- Floor of a curved electronics housing on the back of the hand. It is also a link in the band round the hand.
- Datum: the housing's crown, curved at 124 mm radius; depths count inward, x toward the thumb.
- Strap at the thumb's end: 3 thick, its outside 9.7 deep, ending at x = 31.3. It has two 4 mm bosses at x = 38, 8.5 either side of the middle, for 1.6 x 6 screws. Their flat tops lie 12 straight below the crown, and a seat round each rises to 9.4 deep.
- Elastic tape, 15 wide and 1.2 thick, is sewn on at the other end, its middle 2.3 toward the wrist, in line with the band's buckle.
- Lid: about 90 x 41 outside, wall 1.5, edge 9.35 deep; removable.
- Cell: 37 x 25 x 6, on 0.2 tape, 7 degrees round the curve toward the thumb, its seat 10.2 deep.
- Circuit board: 37 x 30 x 0.8, 11 degrees the other way, its underside 7.9 deep. USB-C socket at its outer end. The board reaches 21 from the 11-degree line away from the thumb and 16 toward the thumb, and has two 1.8 holes 14 from the line on the socket's side, 9 either side of the middle.
- Power slide, in the lid's wall toward the wrist, its middle 4 from the same line, away from the thumb: stem 4 wide, flange 14 x 1, both 1.8 high, travel 1.5.
- Two flat cables, 4.5 wide, come up through the strap 19 degrees round the curve toward the thumb.
- Load: band pull up to 20 N.
- Sweat; 100 a year.

The band's pull passes through this piece, so its shape follows that pull. A belly 29 wide carries the strap's line on under the cell, down to 12.7 deep, the strap's inner face. The cell's pocket still leaves 2.5 of nylon there. Elsewhere the floor is only about 1 thick, and 0.7 where the cell's pocket reaches past the belly's end.

Where the strap begins, the belly must end. Two ribs, 1.3 thick, run along both sides of the cell and on to the screws, and carry the pull across this step. Sockets with 1 mm walls fit over the strap's bosses with 0.2 a side. The screws have only 0.1 in their holes, so they meet a hard pull first, and the bosses back them up.

At the other end a lip 1.7 thick has five 1 mm holes for sewing on the tape.

Two pegs locate the board and two rests support its far end; a panel closes the lid's opening round the USB socket. Four snap arms hold the lid, which comes off to change the cell. With so many small features on a curved floor, it is printed in PA12 powder.

The model, in FreeCAD:

```python
"""Housing base. Origin on the housing's crown; x toward the thumb, y outward, z toward the fingers."""

import math
import FreeCAD as App
import Part
from FreeCAD import Vector

BAND_WALL = 3
PLAY = 0.25  # a side, where a printed piece slides or is pushed home
BUCKLE = Vector(-50.1, -29, -2.3)
BUCKLE_SLOT = (16, 1.7)
TAB_THICK = 1.2
TAB_LIP, STITCH_AT = (-24.7, -20), -23.8  # angles round the housing
TAB_LIP_DEEP, TAB_LIP_THICK, STITCH_D, STITCH_PITCH = 9.9, 1.7, 1, 3
CLEAR_D = 1.8
SIDE_PLAY = 0.2
PEG_D = 1.6
CATCH_THICK, CATCH_BARB, CATCH_LEAD = 0.9, 0.35, 1.4
HOUSING_R = 124
HOUSING_TOP_R = 185
HOUSING_HALF, HOUSING_HALF_HIGH, HOUSING_DEEP, HOUSING_WALL, HOUSING_ROUND, HOUSING_DRAFT = 45.3, 20.7, 9.35, 1.5, 2.4, 5
BASE_FLOOR, STRAP_SEAT, BELLY_SPAN, BELLY_HALF, BELLY_BEVEL = 8.3, 9.7, (-42.5, 31), 14.5, 25
CELL_RIB_START, CELL_RIB_THICK, CELL_RIB_TOP = 8, 1.3, 3.5  # a rib on each side of the cell ties the belly to the screws
STRAP_SCREW_X, STRAP_SCREW_Z, STRAP_BOSS_D, STRAP_BOSS_TOP, SOCKET_WALL = 38, 8.5, 4, -12, 1  # the base is screwed down on two bosses of the strap
ENTRY_ANGLE = 19
LID_CATCHES, LID_CATCH = [(-14, 1), (14, 1), (-19, -1), (14, -1)], (5, 4.6)  # angle and side; wide and high
CELL = (37, 25, 6)
CELL_ANGLE = 7
CELL_FLOOR = 10.2
MAIN_ANGLE, MAIN_FLOOR, MAIN_THICK, MAIN_SPAN, MAIN_HALF = -11, 7.9, 0.8, (-21, 16), 15
MAIN_PEGS = [(-14, -9), (-14, 9)]
USB_MOUTH, USB_PLUG, USB_FRONT = (9.6, 3.7), (13.2, 7), -22.2  # USB Type-C receptacle, and room for its plug
SWITCH_AT = (-4, 12.6)
SWITCH_TRAVEL = 1.5
SLIDE_STEM, SLIDE_FLANGE, SLIDE_HIGH, SLIDE_PLAY = 4, (14, 1), 1.8, 0.2  # the flange runs in a channel, so that the slide cannot cock

X, Y, Z = Vector(1, 0, 0), Vector(0, 1, 0), Vector(0, 0, 1)


def shift(x=0, y=0, z=0):
    return App.Placement(Vector(x, y, z), App.Rotation())


def turn(axis, angle):
    return App.Placement(Vector(0, 0, 0), App.Rotation(axis, angle))


def on_housing(angle, deep):
    """A placement under the housing's outside: x along it, z outward."""
    return shift(0, -HOUSING_R, 0) * turn(Z, -angle) * shift(0, HOUSING_R - deep, 0) * turn(X, -90)


MAIN, CELL_BAY = on_housing(MAIN_ANGLE, MAIN_FLOOR), on_housing(CELL_ANGLE, CELL_FLOOR)


def on_lid_wall(angle, side):
    """On the base's floor, at the inside of the lid's long wall: y out through the wall, z up it."""
    floor = on_housing(angle, BASE_FLOOR)
    x, y = floor.Base.x, floor.Base.y
    slope = math.asin(x / HOUSING_TOP_R) if side > 0 else 0
    out, up = Vector(math.sin(slope), 0, side * math.cos(slope)), floor.Rotation.multVec(Z)
    z = side * (HOUSING_HALF_HIGH - HOUSING_WALL - HOUSING_TOP_R * (1 - math.cos(slope)))
    return App.Placement(Vector(x, y, z), App.Rotation(out.cross(up), out, up - out * up.dot(out), "YZX"))


STRAP_BOSSES = [shift(STRAP_SCREW_X, STRAP_BOSS_TOP, z) * turn(X, -90) for z in (-STRAP_SCREW_Z, STRAP_SCREW_Z)]
CABLE_ENTRY = on_housing(ENTRY_ANGLE, STRAP_SEAT)


def level(y):
    """A placement at a height y, which counts outward; its x is the housing's x and its y the housing's z."""
    return shift(0, y, 0) * turn(X, 90)


def arc(x, y, r, start, end):
    return Part.makeCircle(r, Vector(x, y, 0), Z, start, end)


def join(first, second):
    """A line from the end of one arc to the start of another."""
    return Part.makeLine(first.Vertexes[-1].Point, second.Vertexes[0].Point)


def oblong(x0, x1, y0, y1, r=0):
    x0, x1 = sorted((x0, x1))
    y0, y1 = sorted((y0, y1))
    if not r:
        corners = [Vector(x0, y0, 0), Vector(x1, y0, 0), Vector(x1, y1, 0), Vector(x0, y1, 0)]
        return Part.Face(Part.makePolygon(corners + corners[:1]))
    a = arc(x1 - r, y1 - r, r, 0, 90)
    b = arc(x0 + r, y1 - r, r, 90, 180)
    c = arc(x0 + r, y0 + r, r, 180, 270)
    d = arc(x1 - r, y0 + r, r, 270, 360)
    return Part.Face(Part.Wire([a, join(a, b), b, join(b, c), c, join(c, d), d, join(d, a)]))


def layer(outline, y0, y1):
    """An outline in the housing's x and z, from y0 to y1."""
    return outline.transformed(level(y0).toMatrix()).extrude(Vector(0, y1 - y0, 0))


def post(place, d, z0, z1):
    """A cylinder along the z of a place."""
    return Part.makeCylinder(d / 2, abs(z1 - z0), Vector(0, 0, min(z0, z1))).transformed(place.toMatrix())


def slab(place, outline, z0, z1):
    return outline.translated(Vector(0, 0, z0)).extrude(Vector(0, 0, z1 - z0)).transformed(place.toMatrix())


def catch(place, wide, high):
    """A snap arm that stands along a wall, with its barb."""
    back, under = -PLAY - CATCH_THICK, high - CATCH_LEAD
    outline = [(back, -0.5), (-PLAY, -0.5), (-PLAY, under), (CATCH_BARB, under + 0.2), (CATCH_BARB, under + 0.4), (-PLAY, high), (back, high)]
    points = [Vector(-wide / 2, y, z) for y, z in outline]
    arm = Part.Face(Part.makePolygon(points + points[:1])).extrude(Vector(wide, 0, 0))
    return arm.transformed(place.toMatrix())


def under_housing(span, deep, thick, wide):
    """A curved strip in line with the buckle, from one angle round the housing to another."""
    inner = arc(0, -HOUSING_R, HOUSING_R - deep - thick, 90 - span[1], 90 - span[0])
    outer = arc(0, -HOUSING_R, HOUSING_R - deep, 90 - span[1], 90 - span[0])
    start = Part.makeLine(inner.Vertexes[0].Point, outer.Vertexes[0].Point)
    end = Part.makeLine(outer.Vertexes[-1].Point, inner.Vertexes[-1].Point)
    outline = Part.Face(Part.Wire([start, outer, end, inner]))
    return slab(shift(0, 0, BUCKLE.z), outline, -wide / 2, wide / 2)


def drum(deep):
    """All that lies more than deep under the housing's crown."""
    return Part.makeCylinder(HOUSING_R - deep, 60, Vector(0, -HOUSING_R, -30))


def housing_plan(inset, y):
    """The housing's outline at a height y; the ends lean in toward the outside."""
    half = HOUSING_HALF - inset - (y + 18) * math.tan(math.radians(HOUSING_DRAFT))
    top = HOUSING_HALF_HIGH - inset
    r = HOUSING_ROUND + 1 - inset
    # the upper corners are rounded between the straight ends and the arched long side
    x = half - r
    rise = math.sqrt((HOUSING_TOP_R - r)**2 - x**2)
    centre = top - HOUSING_TOP_R
    angle = math.degrees(math.atan2(rise, x))
    a = arc(-x, -top + r, r, 180, 270)
    b = arc(x, -top + r, r, 270, 360)
    c = arc(x, centre + rise, r, 0, angle)
    crown = arc(0, centre, HOUSING_TOP_R, angle, 180 - angle)
    d = arc(-x, centre + rise, r, 180 - angle, 180)
    plan = Part.Wire([a, join(a, b), b, join(b, c), c, crown, d, join(d, a)])
    return plan.transformed(level(y).toMatrix())


def housing_prism(inset):
    return Part.makeLoft([housing_plan(inset, y) for y in (-26, 2)], True, True)


def usb_notch(play, top, front=USB_FRONT - 5, bottom=-8):
    return slab(MAIN, oblong(front, MAIN_SPAN[0] - 0.1 - play, play - USB_PLUG[0] / 2, USB_PLUG[0] / 2 - play), bottom, top)


def slider_notch(play, top):
    x, y = SWITCH_AT
    half = SLIDE_STEM / 2 + SWITCH_TRAVEL / 2 + 2 * PLAY - play
    return slab(MAIN, oblong(x - half, x + half, MAIN_HALF + 3, HOUSING_HALF_HIGH + 3), -8, top)


long, wide, _ = CELL
walls = housing_prism(0).cut(drum(HOUSING_DEEP))
base = drum(BASE_FLOOR).cut(drum(HOUSING_DEEP))
base = base.common(housing_prism(HOUSING_WALL + PLAY))
belly = layer(oblong(*BELLY_SPAN, -BELLY_HALF, BELLY_HALF, 3), -25, 0)  # it carries the band's line on, from the strap to the tab
base = base.fuse(belly.common(drum(BASE_FLOOR + 0.5)).cut(drum(STRAP_SEAT + BAND_WALL)))
base = base.cut(slab(on_housing(TAB_LIP[1], STRAP_SEAT + BAND_WALL) * turn(Y, BELLY_BEVEL), oblong(-6, 1, -HOUSING_HALF_HIGH, HOUSING_HALF_HIGH), -5, 0))
heel = layer(oblong(BELLY_SPAN[1] - 4, BELLY_SPAN[1] + 2.6, -BELLY_HALF + 1, BELLY_HALF - 1), -20, 0)  # under the cell's far end
base = base.fuse(heel.common(drum(BASE_FLOOR + 0.5)).cut(drum(STRAP_SEAT - 0.08)))
base = base.fuse(usb_notch(PLAY, MAIN_THICK + (USB_MOUTH[1] - USB_PLUG[1]) / 2 - 0.2).common(walls))
base = base.fuse(usb_notch(PLAY, MAIN_THICK + USB_MOUTH[1] - PLAY, USB_FRONT, -2))  # the panel round the socket
base = base.cut(slab(MAIN, oblong(USB_FRONT - 1, MAIN_SPAN[0], -USB_MOUTH[0] / 2, USB_MOUTH[0] / 2), MAIN_THICK - PLAY, 6))
base = base.fuse(slider_notch(PLAY, MAIN_THICK - 0.2).common(walls))
base = base.fuse(under_housing(TAB_LIP, TAB_LIP_DEEP, TAB_LIP_THICK, BUCKLE_SLOT[0] - 2 * PLAY))
base = base.cut(under_housing(TAB_LIP, TAB_LIP_DEEP + TAB_LIP_THICK, 2 * TAB_THICK, BUCKLE_SLOT[0]))
stitches = shift(0, 0, BUCKLE.z) * on_housing(STITCH_AT, TAB_LIP_DEEP)
base = base.cut([post(stitches * shift(0, k * STITCH_PITCH), STITCH_D, -TAB_LIP_THICK - 1, 0.2) for k in range(-2, 3)])
floor = drum(HOUSING_DEEP - 0.3)
for side in (-1, 1):
    rib = layer(oblong(CELL_RIB_START, STRAP_SCREW_X, side * (BELLY_HALF - CELL_RIB_THICK), side * BELLY_HALF), -20, 0)
    rib = rib.fuse(layer(oblong(STRAP_SCREW_X - 2, STRAP_SCREW_X + 2, side * STRAP_SCREW_Z, side * BELLY_HALF), -20, 0)).removeSplitter()
    base = base.fuse(rib.common(drum(CELL_RIB_TOP)).cut(floor))
for top in STRAP_BOSSES:
    base = base.fuse(post(top, STRAP_BOSS_D + 2 * SIDE_PLAY + 2 * SOCKET_WALL, -7, SOCKET_WALL).cut(floor))
    base = base.cut([post(top, STRAP_BOSS_D + 2 * SIDE_PLAY, -8, 0), post(top, CLEAR_D, 0, 2), post(top, STRAP_BOSS_D + 1, SOCKET_WALL, 5)])
for at in MAIN_PEGS:
    base = base.fuse([post(MAIN * shift(*at), 3.8, -1.9, 0), post(MAIN * shift(*at), PEG_D, 0, MAIN_THICK + 1)])
for y in (-MAIN_HALF + 2, MAIN_HALF - 2):  # rests under the board's other end
    base = base.fuse(post(MAIN * shift(MAIN_SPAN[1] - 2, y), 2.4, -2, 0))
base = base.fuse([catch(on_lid_wall(*at), *LID_CATCH) for at in LID_CATCHES])
wall, reach = HOUSING_HALF_HIGH - HOUSING_WALL, (SLIDE_FLANGE[0] + SWITCH_TRAVEL) / 2
back = wall - SLIDE_FLANGE[1] - 2 * SLIDE_PLAY
channel = MAIN * shift(SWITCH_AT[0], 0)  # a ledge under the slide's flange, and a rib behind each of its wings
base = base.fuse(slab(channel, oblong(-reach, reach, back - 1, wall - PLAY), -3, MAIN_THICK - SLIDE_PLAY).cut(floor))
for side in (-1, 1):
    base = base.fuse(slab(channel, oblong(side * (SLIDE_STEM + SWITCH_TRAVEL + 1) / 2, side * reach, back - 1, back), 0, MAIN_THICK + SLIDE_HIGH))
base = base.cut(slab(CELL_BAY, oblong(-long / 2 - 0.5, long / 2 + 0.5, -wide / 2 - 0.5, wide / 2 + 0.5, 1), 0, 5))
base = base.cut(slab(CABLE_ENTRY, oblong(-1.3, 1.3, -3, 3, 0.5), -1, 4))

result = base.removeSplitter()
Part.show(result)
```
